Under the front left and rear right corners of a slitting machine's stand, a plate joins the frame to one castor and one levelling foot (80 plates a year). From the outer corner of the stand's tubes, x inward and y along the side, a tube 40 mm wide is welded on top along y at x 0 to 40; the M16 foot is at x 16, y 53, where its stud must pass up into the tube, and the castor's 60 × 60 top plate is centred at x 67, y 43, with four holes for M6 at 48 spacing and a wheel that trails by 18. The plate may stand out at most 5 beyond the tubes, its underside is reached by hand to turn the foot's nut, and on an uneven floor two castors alone carry 450 kg, 2.2 kN each.

The castor sits beside the tube, so the plate works as a bracket. With the wheel trailing inward, the load acts 42 mm from the row of castor holes nearer the tube: 2200 N × 42 mm = 92 N m. There the section is (100 − 2 × 6) × 12² / 6 = 2.1 cm³, and the stress is 44 MPa, low for S235.

The plate is 12 thick, which gives the foot's M16 thread six turns and leaves depth for four blind M6 threads from below. The M16 hole goes right through, so that the stud can rise. It lies 4 from the tube's middle, and the foot's load hardly bends the plate.

The outline is 100 × 100, with the innermost corner cut by 15. It stands 3 outside the tubes, which leaves a ledge for the weld. The blank is laser cut, drilled and tapped, then tumbled, because hands reach under it.

The model, in FreeCAD:

```python
"""Foot plate. The origin is the plate's outer corner, on its underside: 3 outside the tubes' corner in x and in y."""

import FreeCAD as App
import Part
from FreeCAD import Vector


def grid(us, vs):
    return [(u, v) for v in vs for u in us]


def both(size, middle=0):
    return (middle - size, middle + size)


def about(centre, points):
    return [(centre[0] + u, centre[1] + v) for u, v in points]


PITCH = {3: 0.5, 4: 0.7, 5: 0.8, 6: 1, 8: 1.25, 10: 1.5}
CORE = {3: 2.5, 4: 3.3, 5: 4.2, 6: 5, 8: 6.8, 10: 8.5}
PLATE = 12
FRAME_X, FRAME_Y = 423, 398
FOOT_PLATE = 100
FOOT_CORNER, CORNER_R, FOOT_THREAD = 15, 2, 16
CASTOR, FOOT = (353, 352), (404, 342)
CASTOR_BOLTS, FOOT_HOLE = grid(both(24), both(24)), (FRAME_X - FOOT[0], FRAME_Y - FOOT[1])
CASTOR_HOLES = about((FRAME_X - CASTOR[0], FRAME_Y - CASTOR[1]), CASTOR_BOLTS)
CASTOR_THREAD = 7.5


def holes(shape, points, diameter, depth):
    for x, y in points:
        shape = shape.cut(Part.makeCylinder(diameter / 2, depth, Vector(x, y, 0)))
    return shape


def blind(shape, points, diameter, depth):
    shape = holes(shape, points, diameter, depth)
    for x, y in points:
        shape = shape.cut(Part.makeCone(diameter / 2, 0, 0.3 * diameter, Vector(x, y, depth)))
    return shape


def tapped(shape, points, thread, depth):
    shape = blind(shape, points, CORE[thread], depth + 2 * PITCH[thread])
    return holes(shape, points, thread, depth)


corners = [
    Vector(0, 0, 0),
    Vector(FOOT_PLATE, 0, 0),
    Vector(FOOT_PLATE, FOOT_PLATE - FOOT_CORNER, 0),
    Vector(FOOT_PLATE - FOOT_CORNER, FOOT_PLATE, 0),
    Vector(0, FOOT_PLATE, 0),
]
plate = Part.Face(Part.makePolygon(corners + corners[:1])).extrude(Vector(0, 0, PLATE))

# Upright edges on the x = 0 and y = 0 sides
rounded = [
    e for e in plate.Edges
    if abs(e.CenterOfMass.z - PLATE / 2) < 0.01 and min(e.CenterOfMass.x, e.CenterOfMass.y) < 0.01
]
plate = plate.makeFillet(CORNER_R, rounded)

plate = holes(plate, [FOOT_HOLE], FOOT_THREAD, PLATE)  # M16
plate = tapped(plate, CASTOR_HOLES, 6, CASTOR_THREAD)

result = plate.removeSplitter()
Part.show(result)
```
